When a laser must not fire at the work, this flag stands in its 1,064 nm beam, about 6 mm wide and 150 W on average, and throws it aside into a dump. It is fixed to a solenoid's disc of 22 mm, with M3 threads at ±6 mm on a level line through the axis. Shut, the beam meets it 32 mm straight above the axis, with the flag's face 22.5° off square to the beam. The solenoid turns it 45° to open, with 0.03 N m, and should do so within 50 ms. Two inductive sensors of 8 mm face the side that the beam strikes, 0.5 mm away, on a 24 mm radius, 22.5° below and above the level; the lower must see the flag when shut, the upper when open. Seen along the beam, both stand to the left of the axis, and the solenoid opens clockwise. We need 12 a year.

The flag is a mirror, not an absorber. Gold takes up about 2 % at this wavelength, so some 3 W stays in the part, and copper spreads that quickly. It is cut by laser from 1.5 mm sheet, polished, and gilded on nickel.

The head is 18 mm wide and 17 mm high around the beam. Seen at 22.5° it still covers 16.6 mm, ample for a 6 mm beam. After 45° of swing its edge is about 13 mm from the beam's centre.

The arm narrows to 10 mm to save inertia. The head weighs 4 g at 32 mm, and the whole flag comes to about 6.5 × 10⁻⁶ kg m². With 0.03 N m it turns 45° in √(2 × 0.785 × 6.5 × 10⁻⁶ / 0.03) = 18 ms, before the solenoid's own inertia and delay.

A second arm, 10 mm wide and 29 mm long, points 22.5° below the level and covers one sensor, then the other.

The model, in CadQuery:

```python
"""Shutter flag, drawn shut: y points up and z away from the solenoid. The origin is on the solenoid's axis, in the face that the beam strikes."""

import cadquery as cq

CLEAR = {3: 3.4, 4: 4.5, 5: 5.5, 6: 6.6, 8: 9, 10: 11, 12: 13}
SKIN = 1.5
SHUTTER_ARM = 32
FLAG_SCREWS = [(-6, 0), (6, 0)]
SHUTTER_SWING = 45
VANE_R = 24

arm = (
    cq.Workplane("XY")
    .polyline([
        (-10, -6), (10, -6), (10, 6), (5, 12),
        (5, SHUTTER_ARM - 12), (9, SHUTTER_ARM - 8), (9, SHUTTER_ARM + 9),
        (-9, SHUTTER_ARM + 9), (-9, SHUTTER_ARM - 8), (-5, SHUTTER_ARM - 12),
        (-5, 12), (-10, 6),
    ])
    .close()
    .extrude(SKIN)
    .edges("|Z")
    .fillet(2)
)

vane = (
    cq.Workplane("XY")
    .box(VANE_R + 5, 10, SKIN, centered=(False, True, False))
    .edges("|Z")
    .fillet(2)
    .rotate((0, 0, 0), (0, 0, 1), -SHUTTER_SWING / 2)
)

result = (
    arm.union(vane)
    .faces(">Z")
    .workplane(origin=(0, 0, 0))
    .pushPoints(FLAG_SCREWS)
    .hole(CLEAR[3])
)
```
